- Carries a rotary union on the rear of a turning air cylinder and insulates it: the cylinder is at weld potential, the union is earthed.
- Datum: the cylinder's rear face. It has a 40 mm collar, 4 mm high, and four M8 threads, 16 mm deep, on a 46.5 mm square.
- The union screws in with an M20 x 1.5 stud, 14 mm long.
- Two 6 mm air tubes run from ports 15 and 141 mm ahead of the datum to ports 16 mm behind the union's seat. They need at least 80 mm of axial distance to bend.
- Load: about 0.9 kg of union, centred 75 mm behind its seat; roughly 1 N·m of seal drag; 20 rpm.
- Quantity: 10 a year.

The part must break the electrical path, so the whole piece is phenolic laminate. No screw bridges it: the M8 end in the cylinder and the M20 stud in the neck.

It is 66 mm long, which gives the shorter tube 15 + 66 + 16 = 97 mm to bend. A flange of 84 mm diameter and 10 mm thickness spreads the screw load, with washers under the heads. The 48 mm neck leaves those 16 mm washers free.

A 40.1 mm recess, 5 mm deep, centres it on the cylinder's collar. The M20 thread is 18 mm deep, so the 14 mm stud seats before the thread runs out.

The union's weight gives 9 N x 131 mm = 1.2 N·m where the neck meets the flange, about 0.1 MPa. Stiffness and thread length decide here, not strength. It is turned from rod in two set-ups, and the flange is drilled in a jig.

CAD program (build123d, mm):

```python
"""Union adapter."""

from build123d import *

DOWN = (Align.CENTER, Align.CENTER, Align.MAX)
CUT = Mode.SUBTRACT
CLEAR = {3: 3.4, 4: 4.5, 5: 5.5, 6: 6.6, 8: 9, 10: 11}  # clearance holes
LEAD = 0.5  # lead-in chamfer


def grid(xs, ys):
    return [(x, y) for x in xs for y in ys]


def both(v, middle=0):
    return (middle - v, middle + v)


CYL_HOLES = grid(both(23.25), both(23.25))
COLLAR_BORE = 40.1
ADAPTER_D = 84
ADAPTER_T = 10
ADAPTER_NECK = 48
ADAPTER_L = 66
ADAPTER_RECESS = 5
ROTOR_THREAD = (20, 1.5, 14)
ADAPTER_DEEP = 18


def on_face(points, z):
    return Locations(*[(x, y, z) for x, y in points])


def sink(d, deep):
    """A round hole that goes down from each place."""
    Cylinder(d / 2, deep, align=DOWN, mode=CUT)


def core(m, pitch):
    return {8: 6.8}.get(m, round(m - pitch, 2))


def outline(steps):
    """(diameter, z) corners as (radius, z) points; a third number is that corner's chamfer."""
    points = [Vector(s[0] / 2, s[1]) for s in steps]
    out = []
    for k, s in enumerate(steps):
        near = (points[k - 1], points[(k + 1) % len(points)])
        out += [points[k] + (p - points[k]).normalized() * s[2] for p in near] if len(s) > 2 else [points[k]]
    return [(p.X, p.Y) for p in out]


def section(steps):
    with BuildSketch(Plane.XZ) as half:
        Polygon(*outline(steps), align=None)
    return half.sketch


ADAPTER_BORE = core(*ROTOR_THREAD[:2])
ADAPTER = [(COLLAR_BORE, 0, LEAD), (ADAPTER_D, 0, LEAD), (ADAPTER_D, ADAPTER_T, LEAD), (ADAPTER_NECK, ADAPTER_T), (ADAPTER_NECK, ADAPTER_L, 1),
           (ROTOR_THREAD[0], ADAPTER_L), (ROTOR_THREAD[0], ADAPTER_L - ADAPTER_DEEP), (ADAPTER_BORE, ADAPTER_L - ADAPTER_DEEP), (ADAPTER_BORE, ADAPTER_RECESS), (COLLAR_BORE, ADAPTER_RECESS)]

with BuildPart() as adapter:
    revolve(section(ADAPTER), Axis.Z)
    with on_face(CYL_HOLES, ADAPTER_T):
        sink(CLEAR[8], ADAPTER_T)

result = adapter.part
```
